- Servo motor shaft, 5000 rpm, 11.1 Nm peak.
- Datum: mounting face, z = 0; z runs into the motor.
- Load end: 16 j6, z −40 to 0; key 5 x 5 x 25; M5 end hole.
- Front bearing: bore 17, z 8 to 22; carries the axial load.
- Rotor cores and balance rings: bore 20 H7, z 27.5 to 108.7.
- Brake hub: bore 17 H7, z 112 to 124, key 5 x 5 x 10; 7 Nm.
- Rear bearing: bore 15, z 135.9 to 144.9, with a 1.5 mm support ring before it.
- Encoder sleeve: bore 6, z 147.9 to 165.9, clamped by a 1.6 mm washer and a 7 mm M6 nut.
- Cover: z 176.8.
- Loads: 420 N radial at z −20, 190 N axial inward. Bearing centres z 15 and 140.4.
- 8,000 a year.

Everything but the front bearing and the keys goes on from the encoder end, so diameters fall from a 23 mm collar both ways: 20, 19, 17, 15 and 6 mm behind it, 17 and 16 in front. No fit is dragged over another's seat.

The shaft is turned from heat-treated 42CrMo4 and its seats are ground between centres. The load end has its centre in the mouth of the M5 hole. The stub has a 60° centre hole, 1.6 mm drill and 3.35 mm mouth, in its 5 mm end face; without it the shaft could not be held between centres. Relief grooves let the wheel reach the shoulders of both bearings, the cores, the brake hub and the encoder sleeve. Without the hub's, at z 112 to 113.5, the hub could stand off on the corner that the wheel leaves. The far end of the hub's seat needs no groove: the shaft behind it is 0.13 mm thinner, so the wheel runs clear, and a short taper leads the hub on. The sleeve's groove at z 147.9 is 1 mm wide and 0.3 mm deep, which leaves 5.4 mm of stub; without it the nut could clamp the sleeve askew on such a corner. The groove at the collar is the weakest place in bending: 14 Nm on 16.4 mm gives 32 MPa, far below what this steel bears.

Bearing seats are k6. At the loosest, 1 µm of grip would hold about 210 N on perfectly smooth faces, just over the axial load. But pressing flattens ground faces: with 2 µm of roughness (Rz) on each, 0.8 x (2 + 2) = 3 µm is lost, so no grip is left and 190 N could push the shaft inward through the front bearing. That bearing is therefore also set on its degreased seat with retaining compound: at 3 MPa, 17 mm x π x 12.5 mm holds about 2,000 N. This must be tested. A bearing that has been drawn off is not used again. The core seat is r5 for a firm press fit; the brake hub has a key as well.

The load-end keyway is 3 mm deep and runs out 7 mm before the mounting face, clear of the bearing. At peak torque its side bears about 30 MPa. The stub ends 1.3 mm short of the cover.

The part in build123d (millimetres):

```python
"""Shaft."""

import math
from build123d import *

LEAD = 0.5  # lead-in chamfers
SLIP, PRESS, BEARING_GRIP = 0.04, 0.03, 0.01  # on the diameter, all on the inner piece
PITCH = {2: 0.4, 3: 0.5, 4: 0.7, 5: 0.8, 6: 1}
DRILL_POINT = 140
FLANGE_T = 9.9
FRONT_BEARING, FRONT_BEARING_AT = (17, 47, 14), 8  # 6303; room for a 17 x 47 x 7 shaft seal in front of it
BODY_L = 125
STACK_AT = 30
ROWS = 3
ROW_L = 25.4
CORE_BORE = 20
BALANCE_T = 2.5
REAR_AT = FLANGE_T + BODY_L
WALL_FROM = 10
WALL_T = 5
REAR_BEARING = (15, 32, 9)
REAR_BEARING_AT = REAR_AT + WALL_FROM - REAR_BEARING[2]
BRAKE_L = 18.5
AIR_GAP = 0.12
ARMATURE_T = 3.8
BRAKE_HUB_L = 12
BRAKE_AT = REAR_AT + WALL_FROM - BRAKE_L
ARMATURE_AT = BRAKE_AT - AIR_GAP - ARMATURE_T
RING_T = 3
PAD_H = 1.2
FLEXURE_T = 0.2
CASE_PAD_H = 3  # the case may move 1.2 along the shaft; heat and tolerances take 0.5
ENCODER_BEARING, ENCODER_BEARING_FROM = (10, 19, 5), -5.5  # two 6800
PRELOAD_GAP = 0.5  # between the two, so that their inner rings can be drawn together
ENCODER_PAIR_L = 2 * ENCODER_BEARING[2] + PRELOAD_GAP
QUILL_FLANGE_T = 1.5
CODE_DISC_T = 1
RING_AT = REAR_AT + WALL_FROM + WALL_T
FLEXURE_AT = RING_AT + RING_T + PAD_H
CASE_AT = FLEXURE_AT + FLEXURE_T + CASE_PAD_H
QUILL_AT = RING_AT - 2
QUILL_SEAT = CASE_AT + ENCODER_BEARING_FROM + ENCODER_PAIR_L - QUILL_AT
DISC_SEAT = QUILL_SEAT + LEAD + QUILL_FLANGE_T
QUILL_L = DISC_SEAT + CODE_DISC_T + 0.6
SHAFT_D, SHAFT_OUT, END_THREAD, END_SINK = 16, 40, 12.5, 6.4
KEY, KEY_L, KEYWAY_DEPTH, KEY_CUTTER, HUB_KEY_L = 5, 25, 3, 25, 10
COLLAR_D = 23
FREE_D = 19
HUB_SEAT = 17
STUB_D = 6
STUB_DRILL, STUB_DRILL_L, STUB_SINK = 1.6, 3.5, 3.35  # centre hole for grinding
RELIEF_W, RELIEF_DEPTH = 1.5, 0.3  # beside ground shoulders
SUPPORT_T = 1.5
KEYWAY_W = KEY - PRESS  # P9
WASHER_T = 1.6
NUT_T = 7
COLLAR_AT, CORE_SEAT_AT = FRONT_BEARING_AT + FRONT_BEARING[2], STACK_AT - BALANCE_T
FREE_AT = STACK_AT + ROWS * ROW_L + BALANCE_T + 1
SUPPORT_AT = REAR_BEARING_AT - SUPPORT_T
HUB_AT = ARMATURE_AT + 1.5 - BRAKE_HUB_L
SHAFT_END_AT = QUILL_AT + QUILL_L + WASHER_T + NUT_T + 1


def lean(length, angle):
    return length * math.tan(math.radians(angle))


TOP = (Align.CENTER, Align.CENTER, Align.MAX)


def outline(points, plane=Plane.XY):
    """A closed outline through (x, y) or (x, y, corner radius)."""
    with BuildSketch(plane) as sketch:
        Polygon(*[p[:2] for p in points], align=None)
        for x, y, radius in (p for p in points if len(p) == 3):
            fillet(sketch.vertices().sort_by_distance((x, y, 0))[0], radius)
    return sketch.sketch


def section(points):
    """Half a section through the axis, from (radius, z)."""
    return outline(points, Plane.XZ)


def drill_depth(d, thread):
    return thread + 2 * PITCH[d]


def drilled(d, depth):
    """A blind hole along -z, with the drill's point."""
    return section([(0, 0), (d / 2, 0), (d / 2, -depth), (0, -depth - lean(d / 2, 90 - DRILL_POINT / 2))])


def tapped(d, thread):
    """A blind tapped hole along -z."""
    with BuildPart() as hole:
        revolve(drilled(d - PITCH[d], drill_depth(d, thread)), Axis.Z)
        Cylinder(d / 2, thread, align=TOP)
    return hole.part


def groove(radius, z0, z1, to):
    return section([(radius, z0), (to, z0), (to, z1), (radius, z1)])


SHAFT_STEPS = [  # diameter, from, to
    (SHAFT_D, -SHAFT_OUT, 0),
    (FRONT_BEARING[0] + BEARING_GRIP, 0, COLLAR_AT),  # the bearing is also set with retaining compound
    (COLLAR_D, COLLAR_AT, CORE_SEAT_AT),
    (CORE_BORE + PRESS, CORE_SEAT_AT, FREE_AT),
    (FREE_D, FREE_AT, HUB_AT),
    (HUB_SEAT + PRESS, HUB_AT, HUB_AT + BRAKE_HUB_L),
    (HUB_SEAT - 0.1, HUB_AT + BRAKE_HUB_L, SUPPORT_AT),
    (REAR_BEARING[0] + BEARING_GRIP, SUPPORT_AT, QUILL_AT),
    (STUB_D - SLIP / 2, QUILL_AT, SHAFT_END_AT),
]
SHAFT_GROOVES = [  # root diameter, from, width
    (FRONT_BEARING[0] - 2 * RELIEF_DEPTH, COLLAR_AT - RELIEF_W, RELIEF_W),
    (CORE_BORE - 2 * RELIEF_DEPTH, CORE_SEAT_AT, RELIEF_W / 1.5),
    (HUB_SEAT - 2 * RELIEF_DEPTH, HUB_AT, RELIEF_W),
    (REAR_BEARING[0] - 2 * RELIEF_DEPTH, SUPPORT_AT, RELIEF_W / 1.5),
    (STUB_D - 2 * RELIEF_DEPTH, QUILL_AT, RELIEF_W / 1.5),
]
HUB_KEY_AT = HUB_AT + BRAKE_HUB_L / 2


def shaft_line(steps=SHAFT_STEPS):
    """The turned outline from the output end; each step has its lead-in on the side away from the collar."""
    line = []
    for k, (d, z0, z1) in enumerate(steps):
        lead = 2 * LEAD if k == 0 else 0.3 if d > STUB_D and z0 != CORE_SEAT_AT else LEAD if d < STUB_D else 0.4
        line += [(d / 2 - lead, z0), (d / 2, z0 + lead)] if z0 <= 0 else [(d / 2, z0)]
        line += [(d / 2, z1 - lead), (d / 2 - lead, z1)] if z0 >= CORE_SEAT_AT else [(d / 2, z1)]
        if z0 == HUB_AT:
            line.pop()  # the hub seat tapers straight into the slightly thinner shaft behind it
    return line


floor = SHAFT_D / 2 - KEYWAY_DEPTH
with BuildPart() as part:
    revolve(section([(0, -SHAFT_OUT), *shaft_line(), (0, SHAFT_END_AT)]), Axis.Z)
    for d, z, width in SHAFT_GROOVES:
        revolve(groove(d / 2, z, z + width, COLLAR_D), Axis.Z, mode=Mode.SUBTRACT)
    with Locations(Location((0, 0, -SHAFT_OUT), (180, 0, 0))):
        add(tapped(5, END_THREAD), mode=Mode.SUBTRACT)
        Cone(0, END_SINK / 2, lean(END_SINK / 2, 60), align=TOP, mode=Mode.SUBTRACT)
    stub_drill = revolve(drilled(STUB_DRILL, STUB_DRILL_L), Axis.Z, mode=Mode.PRIVATE)
    with Locations((0, 0, SHAFT_END_AT)):
        add(stub_drill, mode=Mode.SUBTRACT)
        Cone(0, STUB_SINK / 2, lean(STUB_SINK / 2, 60), align=TOP, mode=Mode.SUBTRACT)
    with BuildSketch(Plane.YZ):
        with Locations((floor + KEY_CUTTER / 2, -SHAFT_OUT)):
            SlotCenterToCenter(2 * KEY_L, KEY_CUTTER, rotation=90)
    extrude(amount=KEYWAY_W / 2, both=True, mode=Mode.SUBTRACT)
    with BuildSketch(Plane.XZ.offset(KEYWAY_DEPTH - HUB_SEAT / 2)):
        with Locations((0, HUB_KEY_AT)):
            SlotOverall(HUB_KEY_L, KEY, rotation=90)
    extrude(amount=-KEY, mode=Mode.SUBTRACT)

result = part.part
```
